In the middle of a robot's turning base, cables of 20 and 12 mm and a 36 mm hose must rise through an oil-filled gearbox without touching the gear, whose 102 mm bore turns round them at some 670 rpm. The tube is held from below against a machined face of the fixed base, which has a 92 mm hole, a groove 100 mm across and 2.3 mm deep for a 92 × 3 O-ring, and four M6 threads on a 114 mm circle; fittings leave a 140 mm circle free on that face. Measured up from it, a rotary seal for a 90 mm shaft sits from 240 to 252 mm in the frame, which turns at up to 100°/s, and the frame's 98 mm hole ends at 270 mm; 1,200 tubes are needed a year.

The tube stands still while gear and seal turn round it, so it is both cable guard and seal seat. The seal sets 90 mm outside. An 80 mm bore leaves 5 mm of wall and takes the two cables and the hose side by side. The gap to the gear is (102 − 90) / 2 = 6 mm.

It is turned from C45 tube. At 100°/s the seal rubs at only 0.08 m/s, so it stays cool, but turning leaves a fine spiral that would lead oil out under the lip. So the band from 235 to 257 mm above the face is plunge-ground to Ra 0.2 to 0.8 µm; the rest stays turned.

At the foot, a 130 mm flange, 6 mm thick, covers the O-ring groove and takes the four screws. Above it a 12 mm step of 91.88 mm centres the tube in the 92 mm hole and carries the O-ring. The top ends 277 mm above the face, 7 mm beyond the frame's hole, so cables leave over the tube's edge and not over the turning one. Outside, the top edge is a cone at 20° to the axis, 6.2 mm long, because the tube enters the seal with that end. The cone brings the end down to 90 − 2 × 6.2 × tan 20° = 85.5 mm; a 1 mm chamfer would leave it 88 mm across with a 45° edge, which can fold or cut the lip. It starts 270.8 mm above the face, clear of the ground band, and with the 1 mm chamfer of the bore it leaves an end face 1.7 mm wide.

The part in CadQuery (millimetres):

```python
"""Cable tube. Stands in the hollow of the gearbox and keeps the harness off the turning gear.

z counts up from the underside of the base's feet; the face that the flange is screwed against lies at z = 91.
"""

import math
import cadquery as cq

SLIP = 0.04
CLEARANCE = {3: 3.4, 4: 4.5, 5: 5.5, 6: 6.6, 8: 9, 10: 11, 12: 13.5, 16: 17.5, 20: 24, 24: 30}
BASE_UNDER = 91
TUBE_FOOT_PCD = 114
MOTOR_1_Z = 362
TUBE_SEAL = (90, 110, 12)
SEAL_LEAD_IN = (6.2, 20)  # length and angle to the axis, for the lip of a rotary seal

foot, end = BASE_UNDER - 6, MOTOR_1_Z + 6
flange_r, bore_r = 130 / 2, 80 / 2
seal_r = TUBE_SEAL[0] / 2
spigot_r, spigot_end = (TUBE_SEAL[0] + 2 - 3 * SLIP) / 2, BASE_UNDER + 12
edge = 1
spigot_edge = 0.45 * (spigot_r - seal_r)

# The slim cone on the end of a shaft, which opens a seal's lip without folding or cutting it.
length, angle = SEAL_LEAD_IN
lead_in_r = seal_r - length * math.tan(math.radians(angle))

# The half section of a turned piece about z: up the outside, and down the inside; its outer corners are chamfered.
tube = (
    cq.Workplane("XZ")
    .polyline([
        (flange_r - edge, foot),
        (flange_r, foot + edge),
        (flange_r, BASE_UNDER - edge),
        (flange_r - edge, BASE_UNDER),
        (spigot_r, BASE_UNDER),
        (spigot_r, spigot_end - spigot_edge),
        (spigot_r - spigot_edge, spigot_end),
        (seal_r, spigot_end),
        (seal_r, end - length),
        (lead_in_r, end),
        (bore_r + edge, end),
        (bore_r, end - edge),
        (bore_r, foot + edge),
        (bore_r + edge, foot),
    ])
    .close()
    .revolve(360, (0, 0, 0), (0, 1, 0))
)

# A bolt circle; it straddles the first axis.
tube = (
    tube.faces("<Z")
    .workplane(origin=(0, 0, 0))
    .polarArray(TUBE_FOOT_PCD / 2, 45, 360, 4)
    .hole(CLEARANCE[6], 6)
)

result = tube
```
